Between a toy's crank and the slider that it drives, one elastic part must carry the normal load stiffly and give way when a child holds the slider. Its place is a round post on the slider, 13.9 mm across and 8.7 mm tall; take the post's axis and foot as datum. Two rollers, 6.4 mm across, sit one above the other on the crank pin, with barrels at heights 0.1 to 4.1 and 5 to 9. The pin circles at 8 mm radius, between 15.5 and 31.5 mm from the post in -y. A lug on the slider, 6.7 mm wide, stands at x = -3.8, y = -37.6. The slider needs 16 N while the pin is within 18 mm of the post. If it is blocked, the pin must still go round, up to 13.9 mm off the lug's line. 200,000 a year.

A preloaded torsion spring is stiff up to a set force and then yields. Its two legs pinch the lug, with the rollers between them.

The coil is 1.8 mm wire on a 16 mm mean diameter, with 3.5 turns and a further 50°. Its rate is about 206,000 x 10.5/(64 x 16 x 3.9) = 540 N mm per radian, legs included. The legs are wound 47° further than they sit, which gives 440 N mm, or 24 N at 18 mm. With the slider blocked a leg opens by up to 35°, when the pin is about 19 mm from the post. The moment rises to about 770 N mm and the stress to 1,470 MPa, so I choose patented wire, stress relieved after coiling. That stress is high, and life is to be tested.

The lower leg runs straight from the coil. The upper one leaves the other side and is kinked back, so that both lie parallel, 6.6 mm apart. Opening the legs unwinds the coil, so it doesn't grip its post.

The part in CadQuery (millimetres):

```python
"""Hairpin spring. A left-hand coil on z = 0 about the origin; both legs point to -y, the upper one through a kink. Drawn as it sits on the lug: free, the legs are wound 47 degrees further."""

import math
import cadquery as cq

GAP = 0.1  # play between a roller and each leg


def step(a, length, angle):
    return (a[0] + length * math.cos(math.radians(angle)), a[1] + length * math.sin(math.radians(angle)))


ROLLER_D = 6.4
SPRING_WIRE = 1.8
SPRING_R = 8
SPRING_PITCH = 1.85
SPRING_TURNS = 3.5
SPRING_Y = 18.6
LEG_END_Y = -21
KINK = 50
KINK_R = 4
LEG_GAP = ROLLER_D + 2 * GAP
SPRING_WRAP = 360 * SPRING_TURNS + KINK
KINK_RUN = (SPRING_R - LEG_GAP - SPRING_WIRE + (SPRING_R + KINK_R) * math.cos(math.radians(KINK)) - KINK_R) / math.sin(math.radians(KINK))
KINK_FROM = step(step((0, 0), SPRING_R, -KINK), KINK_RUN, -90 - KINK)
KINK_CENTRE = step(KINK_FROM, KINK_R, -KINK)

low, rise, count, end = SPRING_WIRE / 2, SPRING_PITCH * SPRING_WRAP / 360, round(SPRING_WRAP / 30), LEG_END_Y - SPRING_Y


def section(at, z, heading, climb=0):
    plane = cq.Plane(
        origin=(*at, z),
        xDir=(*step((0, 0), 1, heading + 90), 0),
        normal=(*step((0, 0), 1, heading), climb),
    )
    return cq.Workplane(plane).circle(SPRING_WIRE / 2).val()


def turn(k):
    return 180 - SPRING_WRAP * k / count


coil = [
    section(
        step((0, 0), SPRING_R, turn(k)),
        low + rise * k / count,
        turn(k) - 90,
        SPRING_PITCH / (2 * math.pi * SPRING_R) if 0 < k < count else 0,
    )
    for k in range(count + 1)
]
kink = [section(step(KINK_CENTRE, KINK_R, 180 - KINK * t), low + rise, -90 - KINK * t) for t in (1, 0.75, 0.5, 0.25, 0)]
tips = [section((-SPRING_R, end), low, 90), section((KINK_CENTRE[0] - KINK_R, end), low + rise, -90)]
runs = [[tips[0], coil[0]], *(coil[k : k + 5] for k in range(0, count, 4)), [coil[-1], kink[0]], kink, [kink[-1], tips[1]]]

faces = [cq.Face.makeFromWires(tip) for tip in tips]
for run in runs:
    faces += [face for face in cq.Solid.makeLoft(run).Faces() if face.geomType() != "PLANE"]
spring = cq.Solid.makeSolid(cq.Shell.makeShell(faces))

result = cq.Workplane(obj=spring)
```
